In a small gantry robot, two toothed belts each return round an idler. This part is the idler's fixed axle.

- The idler runs on two 688 bearings (8 × 16 × 5 mm, inner ring 10.6 mm outside). Measured from the mounting face, they occupy 2 to 7 mm and 12 to 17 mm; a loose ring between them spaces their inner rings.
- Only the inner rings may touch the axle or its fastening.
- An M5 button-head screw, its head 9.5 mm across, holds the axle to the frame from the idler's side. On one axis the frame has a 5.5 mm wide slot, along which the axle is drawn up to 2 mm either way to tension the belt, then clamped.
- Belt pull: 200 N in all, 9.5 mm above the mounting face.
- Indoor use, no lubrication.
- 400 a year, two per robot.

Every surface is round about one axis, so this is a lathe part. I choose 303 stainless because it turns cleanly and the bearing seat needs no coating that would change its size; it is only passivated.

The journal is 8 mm in diameter and ends 17 mm above the frame, level with the upper bearing. A 5.2 mm bore takes the M5 screw, whose head holds the inner ring. The foot is a 10 mm collar, 2 mm high. That is smaller than the 10.6 mm inner ring, so it cannot rub the outer one, and wide enough to bridge the 5.5 mm slot.

The weakest section is the journal just above the collar, with a 1.4 mm wall. There 200 N × 7.5 mm on 41 mm³ gives 36 MPa. To keep the foot from tilting, the screw must clamp with at least 200 × 9.5 / 4.2 = 450 N. To keep it from sliding along the slot takes more: 200 / 0.15 = 1330 N, at a friction of 0.15. An M5 tightened to 3 N m clamps with about 3000 N, enough for both. A 0.3 mm chamfer leads the bearings on.

The part in CadQuery (millimetres):

```python
"""Idler post."""

import cadquery as cq

POST_D = 10
POST_BORE = 5.2
POST_COLLAR = 2
POST_H = 17
BEARING_688 = (8, 10.6, 16, 5)

journal = BEARING_688[0]
corners = [
    (POST_BORE, 0),
    (POST_D, 0),
    (POST_D, POST_COLLAR),
    (journal, POST_COLLAR),
    (journal, POST_H - 0.3),
    (journal - 0.6, POST_H),
    (POST_BORE, POST_H),
]

# (diameter, z) corners, revolved about Z
post = (
    cq.Workplane("XZ")
    .polyline([(d / 2, z) for d, z in corners])
    .close()
    .revolve(360, (0, 0), (0, 1))
)

result = post
```
